Sliding carrier of a motor drawer that brings a plate holder under a press. Volume: 1,500 a year. Datum: holder's centre, tray's top face; y positive to the rear.

- The holder is a block 133 x 91 mm with 4 mm corners. It drops in by hand, must not shift, and is lifted out from below by a table 80 x 64 mm.
- Two rails, 9 mm wide, run underneath at x ±66.5 from y -87.5 to 157.5, with M3 screw holes every 20 mm from y -80.
- A rack underneath takes M3 screws from above at x 50.6, y -56, 55 and 90. Its mesh must be adjustable sideways.
- M4 screws hold a front bracket at x ±38, y -79, and a back wall at x ±38, y 109.
- M3 screws hold a stop tab at x -59, y 134 and 146. Its flag hangs down at x -42.5, y 130 to 150.
- The passage is 144 mm wide. Fully in, the tray's rear edge meets a fixed stop at y 165.
- Fully out, the guides hold it behind y 104, and 30 N presses down at y -103.

Rails, rack and holder must agree in one piece, so the tray is milled from 8 mm 6061 plate and anodised. It is 142 mm wide and 253 long.

The holder lies in a recess 4 mm deep with 0.3 mm play all round and a 0.8 mm lead-in. A 92 x 72 mm window lets the table through with 6 and 4 mm to spare, and leaves a shelf for the holder's edge.

That window is the weak section. At its rear end 30 N acts on a lever of 139 mm: 4,170 N mm on about 142 mm³ gives 29 MPa, without any help from the rails.

Each rail has three screws, at y -80, 60 and 140. All miss the recess, so their threads run through the full 8 mm. The rack's screws pass through slots with 2 mm of adjustment. Of two further windows, the rear one also lets the flag through.

The part in build123d (millimetres):

```python
"""Tray."""

import math
from build123d import *

STRIP, SKIN, SHEET, PLATE = 0.5, 1, 1.5, 2
GAP = 0.3
CLEARANCE = {2: 2.4, 2.9: 3.4, 3: 3.4, 4: 4.5}
CLINCH = {3: (4.2, 6.3, 1.5), 4: (5.4, 7.9, 2)}  # self-clinching nuts: shank, body, height
ADJUST = 2
WIDTH = 178
DEPTH = 327
FLOOR_Z = 15
TOP_Z = 310
FLANGE = 18
SIDE_SCREW_END, LOW_SCREW_Z = 52, 25
FOOT_X = 58
FOOT_YS = (13, 295)
FOOT_WEB = 5
REAR_Y = DEPTH - SKIN - SHEET
BROW_DEPTH = 38
FACE_Y, FACE_Z, FACE_R = -43, 212, 300  # crest and radius of the bowed face
BEZEL_BOSSES = [(79.5, 305, 13), (70, 100, 18)]  # x, z and depth of the hole
KNOB_Z = 243
TILT = 8
BOARD_T = 1.6
KEYS_DOWN = 13
PANEL_SCREWS = [(x, y) for x in (-64, 64) for y in (-8, 45)]
KEYS_SCREWS = [(-18, -11), (18, -11)]
AXIS_Y = 60
FRAME_X = 85
TIE_Y = 40
SHELF_Z = 63
DECK_Z = 140
BRIDGE_Z = 287
BRIDGE_BACK = 52
WALL_Y = -12
INSIDE_X, FLANGE_HOLE = FRAME_X - PLATE, 11
STROKE = 38
LIFT_MOTOR, MOTOR_FLANGE = (56.4, 41, 38.1, 47.14, 5.1, 5), 5  # NEMA 23: square, length, pilot, and spacing, size and depth of the holes
YOKE_Z = SHELF_Z + FLANGE
YOKE_W = 34
ROD_X = 28
ROD_L = 60
BUSH_PCD = 23
TABLE_T = 7
TABLE_Z = YOKE_Z + ROD_L + TABLE_T
EYE_FOOT = 3.1
EYE_HOLES = 19
LIFT_FLAG = (-14, -4.5)
LIFT_EYE_ZS = (YOKE_Z + LIFT_FLAG[0] + 1, YOKE_Z + STROKE + LIFT_FLAG[1] - 1)  # each beam breaks 1 before its stop
TRAVEL = 170
RAIL_X = 66.5
RAIL_HOLES = (-20, 120, 200)
BLOCK_Y = 14
GUIDE_H = 10
TRAY_W, TRAY_YS, TRAY_T, TRAY_NEST, TRAY_R, TRAY_CORNER = 142, (-28, 225), 8, 4, 6.5, 3
TRAY_Z = DECK_Z + GUIDE_H + TRAY_T
TRAY_WINDOWS = [(0, 0, 92, 72), (-5, 73, 98, 40), (-5, 138, 98, 38)]  # centre and size
DRAWER_MOTOR = (35.2, 34, 22, 26, 3, 4.5)  # NEMA 14
PINION_X = 36
PINION_Y = 11
MODULE = 1
TEETH = 20
RACK_HOLES = (4, 115, 150)
PITCH_R = MODULE * TEETH / 2
BRACKET_X = 38
FLAG_X = -42.5
FLAG_YS = (190, 210)
DRAWER_EYE_YS = (FLAG_YS[0] - TRAVEL + 1, FLAG_YS[1] - 0.5)  # the beams break 1 and 0.5 before the stops
LEAF_T = 0.8
LEAF_X = -57
NEST_OUTSIDE = (133, 91)
NEST_R = 4
LEAD_IN = 0.8
PAN_RECESS = [size + 2 * GAP for size in NEST_OUTSIDE]
PAN_Z = TRAY_Z - TRAY_NEST
PLATEN_T = 15.5
PLATEN_Z = 210
SET_Y = 14
CUTOUT_Y, CUTOUT_HOLES, EARTH_SCREW = -12, 24, (19, SET_Y)
POST_X = 44
POST_Y = 30
POST_L = 10
SHIELD_Z = PLATEN_Z + PLATEN_T + POST_L + STRIP
CARRIER_T = 6
CARRIER_Z = SHIELD_Z + POST_L
SWITCH_Y = 106
SWITCH_T = 6.4
SWITCH_DOWN = 8.5
INLET = (-45, 58)
EARTH_SPOTS = [(-28, 85), (-8, 85)]
SUPPLY = (-30, 150)
CONTROL = (0, 250)
FAN = (43, 172)
FAN_HOLES = 50
NEUTRAL = (52, 52)
NEUTRAL_HOLES = 28
INLET_FLANGE = 3
CONTROL_W = 130
CONTROL_H = 80
STANDOFF_L = 8
CONTROL_HOLES = [(s * (CONTROL_W / 2 - 5), t * (CONTROL_H / 2 - 5)) for s in (-1, 1) for t in (-1, 1)]
BASE_STUD = (-15, 280)
LUG_T = 0.8
WASHER_T = 0.5
CLIP_T = 2
SIDES = (-1, 1)
FOUR = [(s, t) for s in SIDES for t in SIDES]
DOWN, FRONT, BACK = Rot(180, 0, 0), Rot(90, 0, 0), Rot(-90, 0, 0)
SIDE = {s: Rot(0, 90 * s, 0) for s in SIDES}


def face_y(z):
    return FACE_Y + FACE_R - math.sqrt(FACE_R**2 - (z - FACE_Z) ** 2)


def on_axis(z, x=0, y=0):
    return Pos(x, AXIS_Y + y, z)


def on_rear(spot, x=0, z=0, inward=0):
    return Pos(spot[0] + x, REAR_Y - inward, spot[1] + z)


SHELF_AT, YOKE_AT, DECK_AT, TABLE_AT, TRAY_AT, BRIDGE_AT = (on_axis(z) for z in (SHELF_Z, YOKE_Z, DECK_Z, TABLE_Z, TRAY_Z, BRIDGE_Z))
PAN_AT, PLATEN_AT, SHIELD_AT, CARRIER_AT = (on_axis(z) for z in (PAN_Z, PLATEN_Z, SHIELD_Z, CARRIER_Z))
BRACKET_AT, GUARD_AT = Pos(0, TRAY_YS[0] - PLATE, TRAY_Z), Pos(0, WALL_Y + TRAVEL, TRAY_Z)
PANEL_AT = Pos(0, face_y(KNOB_Z), KNOB_Z) * Rot(90 - TILT, 0, 0)
KEYS_AT = PANEL_AT * Pos(0, 0, -KEYS_DOWN - BOARD_T)
CONTROL_AT = on_rear(CONTROL, inward=STANDOFF_L - SHEET) * FRONT
SWITCH_AT = Pos(INSIDE_X - SWITCH_T / 2, SWITCH_Y, CARRIER_Z - SWITCH_DOWN)
DRAWER_EYES = [Pos(FLAG_X, y, DECK_Z - PLATE - EYE_FOOT) for y in DRAWER_EYE_YS]
LIFT_EYES = [on_axis(z, -INSIDE_X, (PLATE - YOKE_W) / 2) * SIDE[1] * Rot(0, 0, 90) for z in LIFT_EYE_ZS]
BLOCKS = [Pos(s * RAIL_X, BLOCK_Y, DECK_Z) for s in SIDES]
CLIPS = [*(on_axis(BRIDGE_Z - FLANGE_HOLE, x, BRIDGE_BACK) * BACK for x in (-25, 40)), Pos(-56, 10, BRIDGE_Z), Pos(-30, 170, DECK_Z - PLATE) * DOWN]
EARTHS = [*(on_rear(spot) * FRONT * Rot(0, 0, -90 * s) for spot, s in zip(EARTH_SPOTS, SIDES)), Pos(*BASE_STUD, FLOOR_Z + PLATE), PLATEN_AT * Pos(*EARTH_SCREW, PLATEN_T) * Rot(0, 0, 90)]
SCREWS = {
    "Foot screw": ("ISO7045", 4, 10, [Pos(s * FOOT_X, y, FLOOR_Z - FOOT_WEB) * DOWN for s in SIDES for y in FOOT_YS]),
    "Upright screw": ("ISO7380", 4, 8, [on_axis(FLOOR_Z, s * (FRAME_X - FLANGE_HOLE), t * TIE_Y) * DOWN for s, t in FOUR]),
    "Shelf screw": ("ISO7380", 4, 6, [on_axis(SHELF_Z - FLANGE_HOLE, s * FRAME_X, t * 22) * SIDE[s] for s, t in FOUR]),
    "Deck screw": ("ISO7380", 4, 6, [on_axis(DECK_Z - PLATE + FLANGE_HOLE, s * FRAME_X, t * TIE_Y) * SIDE[s] for s, t in FOUR]),
    "Bridge screw": ("ISO7380", 4, 6, [on_axis(BRIDGE_Z - FLANGE_HOLE, s * FRAME_X, t * TIE_Y) * SIDE[s] for s, t in FOUR]),
    "Wall screw": ("ISO7380", 4, 6, [Pos(s * 68, WALL_Y, z - FLANGE_HOLE) * FRONT for s in SIDES for z in (DECK_Z, BRIDGE_Z)]),
    "Lift motor screw": ("ISO4762", 4, 10, [on_axis(SHELF_Z - PLATE - MOTOR_FLANGE, s * LIFT_MOTOR[3] / 2, t * LIFT_MOTOR[3] / 2) * DOWN for s, t in FOUR]),
    "Rod screw": ("ISO4762", 4, 10, [on_axis(YOKE_Z - PLATE, s * ROD_X) * DOWN for s in SIDES]),
    "Table screw": ("ISO10642", 4, 16, [on_axis(TABLE_Z, s * ROD_X) for s in SIDES]),
    "Bush screw": ("ISO7380", 3, 6, [on_axis(DECK_Z, s * ROD_X, t * BUSH_PCD / 2) for s, t in FOUR]),
    "Barrier screw": ("ISO7380", 3, 10, [eye * Pos(t * EYE_HOLES / 2, 0, EYE_FOOT + PLATE) for eye in DRAWER_EYES for t in SIDES]
                      + [eye * Pos(t * EYE_HOLES / 2, 0, -PLATE) * DOWN for eye in LIFT_EYES for t in SIDES]),
    "Drawer motor screw": ("ISO7380", 3, 16, [Pos(PINION_X + s * DRAWER_MOTOR[3] / 2, PINION_Y + t * DRAWER_MOTOR[3] / 2, DECK_Z) for s, t in FOUR]),
    "Block screw": ("ISO7380", 3, 5, [block * Pos(s * 7.5, t * 8, -PLATE) * DOWN for block in BLOCKS for s, t in FOUR]),
    "Rail screw": ("ISO4762", 3, 8, [Pos(s * RAIL_X, y, TRAY_Z - TRAY_T - 3) * DOWN for s in SIDES for y in RAIL_HOLES]),
    "Rack screw": ("ISO7380", 3, 12, [Pos(PINION_X + PITCH_R + 4.6, y, TRAY_Z) for y in RACK_HOLES]),
    "Tab screw": ("ISO7380", 3, 6, [Pos(LEAF_X - 2, y, TRAY_Z + LEAF_T) for y in (FLAG_YS[0] + 4, FLAG_YS[1] - 4)]),
    "Bracket screw": ("ISO7380", 4, 8, [BRACKET_AT * Pos(s * BRACKET_X, FLANGE_HOLE, PLATE) for s in SIDES]),
    "Guard screw": ("ISO7380", 4, 8, [GUARD_AT * Pos(s * BRACKET_X, FLANGE_HOLE, SKIN) for s in SIDES]),
    "Door screw": ("TAPPING", 2.9, 9.5, [BRACKET_AT * Pos(s * 50, PLATE, z) * BACK * Rot(0, 0, 90) for s in SIDES for z in (14, 38)]),
    "Platen screw": ("ISO4762", 4, 35, [on_axis(CARRIER_Z + CARRIER_T, s * POST_X, t * POST_Y) for s, t in FOUR]),
    "Cut-out screw": ("ISO7045", 3, 6, [on_axis(PLATEN_Z + PLATEN_T + STRIP, s * CUTOUT_HOLES / 2, CUTOUT_Y) for s in SIDES]),
    "Earth screw": ("ISO7045", 4, 8, [EARTHS[-1] * Pos(0, 0, WASHER_T + LUG_T)]),
    "Switch screw": ("ISO7045", 2, 12, [SWITCH_AT * Pos(SWITCH_T / 2 + PLATE, t * 4.75, 0) * SIDE[1] for t in SIDES]),
    "Bezel screw": ("TAPPING", 2.9, 9.5, [Pos(s * x, WALL_Y + SHEET, z) * BACK for s in SIDES for x, z, _ in BEZEL_BOSSES]),
    "Panel screw": ("TAPPING", 2.9, 9.5, [KEYS_AT * Pos(x, y) * DOWN for x, y in PANEL_SCREWS + KEYS_SCREWS]),
    "Brow screw": ("TAPPING", 2.9, 9.5, [Pos(s * 45, BROW_DEPTH / 2, TOP_Z - SKIN) * DOWN for s in SIDES]),
    "Rear screw": ("ISO7380", 4, 6, [Pos(s * 50, REAR_Y + SHEET, LOW_SCREW_Z) * BACK for s in SIDES]),
    "Inlet screw": ("ISO7045", 3, 10, [on_rear(INLET, s * 18, inward=-SHEET - INLET_FLANGE) * BACK for s in SIDES]),
    "Fan screw": ("ISO7045", 3, 10, [on_rear(FAN, s * FAN_HOLES / 2, t * FAN_HOLES / 2, -SHEET) * BACK for s, t in FOUR]),
    "Terminal screw": ("ISO7045", 3, 10, [on_rear(NEUTRAL, s * NEUTRAL_HOLES / 2, inward=-SHEET) * BACK for s in SIDES]),
    "Supply screw": ("ISO7045", 3, 5, [on_rear(SUPPLY, z=t * 27.5, inward=-SHEET) * BACK for t in SIDES]),
    "Clip screw": ("ISO7380", 4, 8, [clip * Pos(0, 0, CLIP_T) for clip in CLIPS]),
    "Board screw": ("ISO7045", 3, 6, [CONTROL_AT * Pos(x, y, BOARD_T) for x, y in CONTROL_HOLES]),
    "Side screw": ("ISO7045", 4, 8, [Pos(s * WIDTH / 2, y, LOW_SCREW_Z) * SIDE[s] for s in SIDES for y in (SIDE_SCREW_END, DEPTH - SIDE_SCREW_END)]),
    "Flange screw": ("ISO7045", 3, 6, [Pos(s * 80, DEPTH, z) * BACK for s in SIDES for z in (60, 250)]),
    "Cover screw": ("ISO7045", 3, 6, [Pos(s * 50, DEPTH, TOP_Z - 9) * BACK for s in SIDES]),
}


def screws_in(at, name):
    """The places of these screws, seen from a piece that stands at `at`."""
    return [at.inverse() * place for place in SCREWS[name][3]]


def holes(at, clear=(), tapped=(), clinched=(), slotted=()):
    """Clearance holes, tapped holes, holes for clinch nuts and slots for the named screws, in the piece being built."""
    for name in (*clear, *tapped, *clinched):
        _, d, length, _ = SCREWS[name]
        with Locations(*screws_in(at, name)):
            Hole((d if name in tapped else CLINCH[d][0] if name in clinched else CLEARANCE[d]) / 2, length + 4)
    for name in slotted:
        _, d, length, _ = SCREWS[name]
        with Locations(*screws_in(at, name)):
            Box(ADJUST, CLEARANCE[d], 2 * length, mode=Mode.SUBTRACT)
            with GridLocations(ADJUST, 0, 2, 1):
                Hole(CLEARANCE[d] / 2, length)


with BuildPart() as tray:
    with BuildSketch():
        with Locations((0, sum(TRAY_YS) / 2 - AXIS_Y)):
            RectangleRounded(TRAY_W, TRAY_YS[1] - TRAY_YS[0], TRAY_CORNER)
        for x, y, w, l in TRAY_WINDOWS:
            with Locations((x, y)):
                RectangleRounded(w, l, TRAY_R, mode=Mode.SUBTRACT)
    extrude(amount=-TRAY_T)
    # Recess for the plate holder, with a lead-in
    for depth, taper in ((TRAY_NEST, 0), (LEAD_IN, -45)):
        with BuildSketch(Plane.XY.offset(-depth)):
            RectangleRounded(*PAN_RECESS, NEST_R + GAP)
        extrude(amount=depth, taper=taper, mode=Mode.SUBTRACT)
    holes(TRAY_AT, tapped=["Rail screw", "Tab screw", "Bracket screw", "Guard screw"], slotted=["Rack screw"])  # the slots set the mesh

result = tray.part
```
